A plastic impeller has to stay fast on a smooth ceramic shaft in water that swings between 2 and 110 °C. This part goes between the two.

The shaft is alumina, 11.96 mm in diameter, with no flat or key. Its front end is the datum. A 4 mm hole along its middle carries water and air and must stay open.

The impeller is PPSU, moulded round this part. Its hub is 21 mm outside and runs from 0 to 13 mm behind the datum, with the back plate between 5.5 and 7.5 mm. The front bearing's carrier begins 15.7 mm behind the datum.

The shaft drives the impeller with up to 0.4 N m, and water pressure pulls the impeller forward off the shaft with up to 80 N. Nothing may creep or loosen, since nobody will open the pump to tighten it. Quantity: 100,000 a year.

Plastic pressed straight on the shaft would let go when hot. Over 90 K, PPSU outgrows alumina by about 12 × 90 × 47 × 10⁻⁶ = 0.05 mm. Stainless 304 outgrows it by only 0.01 mm and does not rust.

The bore is 11.92 mm, 0.04 mm tight on the shaft. That stretches the sleeve past its yield point, about 205 N/mm² for annealed 304, so it presses on the shaft with some 205 × ln(7.7 / 5.98) = 52 N/mm², counting the wall only to the roots of the knurl, and would spring back by only 0.016 mm. Warming from 2 to 110 °C takes 0.012 mm of that, and about 12 N/mm² remains. On 490 mm² of bore, at a friction of 0.1, this holds about 590 N, against 80 N of pull and 0.4 / 0.006 = 67 N from the torque. The bore runs right through, which leaves the shaft's own hole open.

The part is a sleeve 16 mm across and 13 mm long, turned, knurled and reamed from tube in one chucking. It fills the length of the plastic hub and leaves up to 2.5 mm of plastic round it.

A groove 2 mm wide and 0.6 mm deep lies behind the back plate, 8.5 mm from the front. Plastic fills it and stops the impeller from sliding forward: 80 N on the 23.5 mm² of shoulder that the knurl leaves is 3.4 N/mm².

The rest of the outside has a straight knurl, which has to pass on 0.4 / 0.008 = 50 N at the surface. A smooth sleeve could turn in the hub once heat has eased the plastic. The knurl has 63 V grooves, 0.8 mm apart and 0.3 mm deep. At 110 °C the plastic may stand some 0.03 mm off the steel, which leaves 0.27 mm of grip: 50 N on 63 × 11 × 0.27 = 187 mm² of flank is 0.3 N/mm². The sleeve is turned to about 15.8 mm, and rolling raises the crests to 16 mm. They keep flats 0.2 mm wide, which spare the plastic a sharp notch. The knurl is rolled before the bore is reamed, because rolling squeezes the tube.

The part in OpenSCAD (millimetres):

```openscad
// Hub insert.

$fn = 96;

BEARING_BORE = 12;
PLAY = 0.04;
HOT_GRIP = 0.04;
SHAFT_D = BEARING_BORE - PLAY;
INSERT_D = 16;
INSERT_L = 13;
INSERT_GROOVE = [14.8, 8.5];
KNURL_PITCH = 0.8;
KNURL_DEPTH = 0.3;

eps = 0.01;

// Grooved, so that the plastic keys on it.
module hub_insert_blank() {
    r = INSERT_D / 2;
    root = INSERT_GROOVE[0] / 2;
    start = INSERT_GROOVE[1];
    rotate_extrude()
        polygon([
            [0, 0], [r, 0], [r, start], [root, start],
            [root, start + 2], [r, start + 2], [r, INSERT_L], [0, INSERT_L]
        ]);
}

// The V grooves of the straight knurl, which carries the torque; rolled before the bore is reamed.
module knurl() {
    count = round(PI * INSERT_D / KNURL_PITCH);
    translate([0, 0, -eps])
        linear_extrude(height = INSERT_L + 2 * eps)
            for (k = [0 : count - 1])
                rotate(k * 360 / count)
                    translate([INSERT_D / 2, 0])
                        circle(r = KNURL_DEPTH, $fn = 4);
}

difference() {
    hub_insert_blank();
    knurl();
    translate([0, 0, -eps])
        cylinder(h = INSERT_L + 2 * eps, d = SHAFT_D - HOT_GRIP);
}
```
